Between a servo motor and the wave generator of a strain wave reducer, this part passes on the torque, about 7 N m at peak and at up to 3,333 rpm. Measured from the motor's flange face, the 19 mm shaft has a shoulder at 4 mm and ends at 35 mm; it carries a 6 × 6 × 25 mm key sunk 3.5 mm, and an M6 thread in its end for a screw with a 22 mm washer. The wave generator has a 30 mm bore from 21.5 to 35.5 mm and four M4 threads on a 41 mm circle in its near face. It must run true within about 0.01 mm. A fixed bore of 55 mm surrounds the space from 4 to 20 mm. The room is greased and sealed; 300 are made a year.

Any runout here goes straight into the reducer's teeth, so the bore and the 30 mm spigot are ground in one chucking, with 0.01 mm of play to the generator. The hub is turned from C45, and the keyway is broached right through.

It sits on the shaft's shoulder at 4 mm and ends at 35.5 mm, 0.5 mm beyond the shaft. The end washer therefore clamps the hub and not the shaft.

A flange 52 mm across and 5 mm thick ends at 21.5 mm and sets the generator's position. Its four 4.5 mm holes take the M4 screws from the motor side. It clears the 55 mm bore by 1.5 mm all round.

At peak the key carries 7 / 0.0095 = 740 N. On 19 × 2.5 mm of flank that is 16 MPa. The thinnest wall, at the keyway's corners, is 2.3 mm.

The model, in OpenSCAD:

```openscad
// Shoulder hub. z = 0 is the reducer's output face; the motor's flange face lies at z = -68, and its shaft points to +z.

$fn = 96;
eps = 0.01;

clear = 4.5;  // M4, ISO 273 medium
fine_play = 0.01;

shaft = 19;
shaft_long = 35;
key = [6, 25, 3.5];  // width, length, depth in the shaft
motor_collar = 4;

long = -53;
adapter = 15;
teeth = [-47, -33];
hub = 30;
hub_flange = 52;
hub_pcd = 41;
generator_sunk = 0.5;
hub_flange_t = 5;

motor_face = long - adapter;
low = motor_face + motor_collar;
top = motor_face + shaft_long + 0.5;
generator_face = teeth[0] + generator_sunk;

r = (hub - fine_play) / 2;
bore = shaft / 2;

// DIN 6885: from the axis to the floor of the hub's keyway.
keyway_reach = shaft / 2 + key[0] - key[2] + 0.3;

hub_profile = [
    [bore, low, 0.5],
    [r, low, 0.5],
    [r, generator_face - hub_flange_t],
    [hub_flange / 2, generator_face - hub_flange_t, 0.4],
    [hub_flange / 2, generator_face, 0.4],
    [r, generator_face],
    [r, top, 0.5],
    [bore, top, 0.3]
];

function xy(p) = [p[0], p[1]];
function toward(p, q, distance) = p + distance * (q - p) / norm(q - p);

// The points [r, z] of a profile whose corners may carry a third number, their chamfer.
function corners(profile) = let (n = len(profile)) [
    for (i = [0 : n - 1])
        let (
            point = profile[i],
            before = xy(profile[(i + n - 1) % n]),
            after = xy(profile[(i + 1) % n])
        )
        each len(point) > 2
            ? [toward(xy(point), before, point[2]), toward(xy(point), after, point[2])]
            : [point]
];

module keyway() {
    translate([0, -key[0] / 2, low - eps])
        cube([keyway_reach, key[0], top - low + 2 * eps]);
}

module hub_holes() {
    for (k = [0 : 3])
        rotate([0, 0, 45 + 90 * k])
            translate([hub_pcd / 2, 0, generator_face - hub_flange_t - eps])
                cylinder(d = clear, h = hub_flange_t + 2 * eps);
}

difference() {
    rotate_extrude()
        polygon(corners(hub_profile));
    keyway();
    hub_holes();
}
```
